Design the middle floor of a small tracked robot, which carries its 43 kg motor and pump and comes out downward with them. Take the floor's centre as datum. Two chassis rails, 22 mm wide, run lengthwise with their centrelines 139 mm to each side, and have M8 threads 140 mm ahead and behind. Four rubber mounts, 50 mm across with M10 threads, stand 15 mm ahead and 125 mm behind, 95 mm to each side. Service hatches begin 172 mm ahead and behind, and the chassis is 316 mm wide. If the robot grounds on a kerb that runs along its middle, the plate bears the full weight of 5.4 kN. 150 a year.

Carrying the pack is easy; the kerb sets the thickness. Between the rails' inner edges the span is 256 mm, so the bending moment is 5.4 kN x 256 mm / 4 = 346 N m. A 6 mm plate 340 mm long has a section modulus of 2,040 mm3 and sees 169 MPa, against 355 MPa for S355. At 4 mm it would see about 380 MPa and bend.

The outline is 340 x 316 mm, which leaves 2 mm to each hatch and ends flush with the chassis sides. Corners have a 6 mm radius.

Four 9 mm holes take the rail screws and four 11 mm holes the mounts' screws, all from below, so the pack can be bolted to the plate on a bench and lifted in as one unit. The plate is laser-cut, and the mill breaks its edges on both sides.

The model, in CadQuery:

```python
"""Belly plate. Carries the power pack."""

import cadquery as cq

TUB_HALF = 158
TUB_T = 8
TUB_IN = TUB_HALF - TUB_T
RAIL_W = 22
BELLY_T = 6
BELLY_HALF = 170
BELLY_Y = TUB_IN - RAIL_W / 2
BELLY_SCREWS = (-140, 140)
MOTOR_X = 85
MOTOR_FEET = [(x, y) for x in (-210, -70) for y in (-95, 95)]
CLEAR = {3: 3.4, 4: 4.5, 6: 6.6, 8: 9, 10: 11, 12: 13.5, 20: 20.5}

SIDES = (-1, 1)  # right, left

result = (
    cq.Workplane("XY")
    .box(2 * BELLY_HALF, 2 * TUB_HALF, BELLY_T)
    .edges("|Z")
    .fillet(6)
    .faces(">Z")
    .workplane(origin=(0, 0, 0))
    .pushPoints([(x, s * BELLY_Y) for x in BELLY_SCREWS for s in SIDES])
    .hole(CLEAR[8])
    .faces(">Z")
    .workplane(origin=(0, 0, 0))
    .pushPoints([(MOTOR_X + x, y) for x, y in MOTOR_FEET])
    .hole(CLEAR[10])
)
```
